On a small camera drone, this part spans two upright posts, 5 mm thick with M3 threads in their ends and 55 mm apart between centres, and holds down the mount of an action camera midway between them. The mount's base, 26 mm by 13.2 mm, lies against this part's underside, level with the post tops, and sends up three lugs at a pitch of 6.2 mm along the line of the posts, each 3 mm thick that way and 13.2 mm across it, with its upright edges chamfered by 0.7 mm; everything more than 4 mm above the post tops must stay clear for the camera's hinge. A hard landing rebounds with 16 N upward on the lugs, use is outdoors in dry weather, and 2,000 are needed a year.

The part is a short beam that three lugs must pass through, so a flat plate will do. It is routed from 2 mm phenolic laminate, which needs no mould and stays below the 4 mm limit.

Three slots of 3.2 × 13.4 mm leave 0.1 mm at each flat side of a lug; their 1.1 mm corners let a small cutter through and clear the lugs' chamfers by just over 0.05 mm. The slots set the width. With 16 N in the middle of 55 mm the bending moment is 220 N mm. Beside the middle slot 20.6 − 13.4 = 7.2 mm of plate remains, so the stress is 220 / 4.8 = 46 MPa, about half of what the laminate bears.

The load falls off toward the posts, so the ends taper. Each has a 3.2 mm hole for an M3 screw, and the plate ends 2.9 mm beyond the hole's centre.

CAD program (OpenSCAD, mm):

```openscad
// Bridge.

$fn = 96;

THIN_T = 2;
TOP_POST_X = 27.5;
M3_CLEAR = 3.2;
LUG_T = 3;
LUG_PITCH = 6.2;
LUG_W = 13.2;

// Rim corners in one quadrant: [x, y, radius]
SHOULDER = [23.4, 10.3, 1];
TIP = [TOP_POST_X + 2.9, 2.6, 2];

SLOT_R = 1.1;
eps = 0.01;

module oblong(width, height, radius) {
    offset(r = radius)
        square([width - 2 * radius, height - 2 * radius], center = true);
}

module rim() {
    // Slope of the slanted edge between shoulder and tip
    slope = atan2(SHOULDER[1] - TIP[1], TIP[0] - SHOULDER[0]);

    hull()
        for (sx = [-1, 1], sy = [-1, 1]) {
            translate([sx * (SHOULDER[0] - SHOULDER[2] * tan(slope / 2)),
                       sy * (SHOULDER[1] - SHOULDER[2])])
                circle(r = SHOULDER[2]);
            translate([sx * (TIP[0] - TIP[2]),
                       sy * (TIP[1] - TIP[2] * tan((90 - slope) / 2))])
                circle(r = TIP[2]);
        }
}

module slots() {
    for (k = [-1, 0, 1])
        translate([k * LUG_PITCH, 0])
            oblong(LUG_T + 0.2, LUG_W + 0.2, SLOT_R);
}

module plate() {
    difference() {
        linear_extrude(THIN_T)
            rim();

        translate([0, 0, -eps])
            linear_extrude(THIN_T + 2 * eps)
                slots();

        for (x = [-TOP_POST_X, TOP_POST_X])
            translate([x, 0, -eps])
                cylinder(h = THIN_T + 2 * eps, r = M3_CLEAR / 2);
    }
}

plate();
```
